A rotary air actuator swings this arm through 90° to fold a carton's upright lid shut, by means of a 12 mm round bar, 130 mm long, that the arm carries parallel to the shaft. From the shaft's axis, the upright lid's rear face is 55 mm ahead and its crease 45 mm below, the lid is 180 mm long, and when shut its top lies 43.6 mm below the axis; a frame plate 30 to 40 mm ahead has its window sill 34 mm below. The actuator's hub is 36 mm across with two M4 threads at ±12 mm, level when the lid is upright, and gives up to 3.5 N m; the bar's end has an M5 thread, and six arms are needed a year.

The two ends of the swing settle where the bar goes. With the lid upright, the bar's axis is 37 mm ahead of the shaft and 100 mm above it, which leaves 12 mm between bar and lid. After a quarter turn the axis is 37 mm below the shaft, so the bar's underside comes to 43 mm, 0.6 mm above the shut lid.

The arm is a flat 8 mm plate of 6061, laser-cut, drilled and anodised. A 42 mm disc covers the hub, and a 10 mm wide strip leads to the bar. Shut, the strip passes about 14 mm over the window sill. Its round end stays 1 mm behind the bar's surface, so only the bar pushes the lid. A 15 mm strip would stand 1.5 mm out past the bar: the plate's edge would push the lid instead, and end 44.5 mm below the shaft, 0.9 mm lower than the shut lid's top. The 10 mm still seat the 8.5 mm head of an M5 cap screw.

At 3.5 N m the bar pushes with 33 N. Where the strip leaves the disc, that bends it with 2.8 N m, or 21 MPa. If the lid resists only at the bar's far end, the twist adds about 31 MPa of shear. Both are small for this alloy.

The model, in CadQuery:

```python
"""Folder arm."""

import math
import cadquery as cq

CLEAR = {3: 3.4, 4: 4.5, 5: 5.5, 6: 6.6, 8: 9, 10: 11}  # clearance holes, ISO 273

FOLDER_TIP = (-37, 100)

(u, v), t = FOLDER_TIP, 8
long, slant = math.hypot(u, v), math.degrees(math.atan2(v, u))

bar = (
    cq.Workplane("YZ")
    .center(u / 2, v / 2)
    .slot2D(long + 10, 10, slant)  # narrower than the 12 mm bar, which alone touches the lid
    .extrude(t)
)

result = (
    cq.Workplane("YZ")
    .circle(21)
    .extrude(t)
    .union(bar)
    .pushPoints([(-12, 0), (12, 0)])
    .circle(CLEAR[4] / 2)
    .cutBlind(t)
    .pushPoints([FOLDER_TIP])
    .circle(CLEAR[5] / 2)
    .cutBlind(t)
)
```
